- Keeps a 1,750 mm long steel pallet in line as it rolls sideways on or off a carrier. One rail stands at each end of the deck.
- Datum: centre line of the 12 mm steel beam that carries it, y toward the pallet, x along the beam from its middle.
- The pallet's side runs at y = 62 and should have 10 mm of play. It may arrive 25 mm out of line, from either side.
- It touches from the seat to 19 mm above it. In a hard stop it may push with 1.5 kN.
- Walls stand at y = -17 and x = ±680.
- The beam's top edge has nine slots for the rollers' axles, 24 mm wide and 146 mm apart, the middle one at x = 0. The screws must miss them.
- On one rail, sensor posts stand at x = -585, -290 and 585, each with two M6 screws 50 apart and a thin cable that passes down into the deck.
- 10 to 35 °C, fitted near 20 °C. 120 a year, mill travel 1.5 m.

Steel pallets will scrape along this part, so I choose acetal: it slides without grease and does not tear up the pallet's paint. It is milled from 40 mm plate, 1,352 long and 65 wide, which fits the mill.

The inner face lies at y = 52 for the 10 mm of play. At both ends it slants back 16 mm over 50, so a pallet up to 26 mm out of line is still caught.

Acetal grows about 0.1 mm per metre and degree more than steel. The fixing holes are therefore 10 mm, around 8 mm steel sleeves that carry the screws' load. The 1 mm gap covers about 15 °C of change at the outermost screws, 655 mm from the middle. That is just the step from 20 to 35 °C, so the sleeves must be centred when the rail is fitted.

The sleeves are 40 mm long, and the rail is milled to 39.7 ± 0.1 mm. Left at 40 mm, it would have no room above the acetal. Over those 15 °C it grows 0.06 mm more in thickness than the sleeves do in length, and plate often comes thicker than its nominal size, so the washers would pinch the rail and the screws would slacken as it creeps. At 39.7 mm, the thickest rail reaches 39.8 + 0.06 = 39.86 mm when warm, which leaves 0.14 mm for a sleeve that is cut short.

Eleven holes take screws and three pass cables. Both rails get the same holes, so there is one part to make, and the spare post holes simply take more screws.

The model, in build123d:

```python
"""Guide rail."""

from build123d import *

BEAM_Y = 931
BEAM_T = 12
BEAM_MID = BEAM_Y + BEAM_T / 2
RAIL_X, RAIL_IN_Y, RAIL_OUT, RAIL_T, RAIL_LEAD, RAIL_R = 676, 885, 950, 40, (50, 16), 8  # 10 from the pallet each side, and 19 down the flat of its skid
POST_XS = (-585, -290, 585)
POST_HOLES = 50
RAIL_HOLE = 10
RAIL_PLAY = 0.3  # the sleeves, RAIL_T long, stand so far above the acetal: mill it to 39.7 +/- 0.1
RAIL_SCREWS = [-655, -60, 175, 380, 655]
POST_SCREWS = [x + side * POST_HOLES / 2 for x in POST_XS for side in (-1, 1)]


def mirrored(half):
    """An outline that is symmetric about x = 0, from its right half."""
    return [*half, *((-x, y) for x, y in reversed(half))]


inner, outer = BEAM_MID - RAIL_IN_Y, BEAM_MID - RAIL_OUT
with BuildPart() as rail:
    with BuildSketch() as outline:
        Polygon(*mirrored([(RAIL_X, outer), (RAIL_X, inner - RAIL_LEAD[1]), (RAIL_X - RAIL_LEAD[0], inner)]), align=None)
        fillet([v for v in outline.vertices() if abs(v.X) > RAIL_X - 1], RAIL_R)
        with Locations(*((x, 0) for x in (*RAIL_SCREWS, *POST_SCREWS, *POST_XS))):
            Circle(RAIL_HOLE / 2, mode=Mode.SUBTRACT)
    extrude(amount=RAIL_T - RAIL_PLAY)

result = rail.part
```
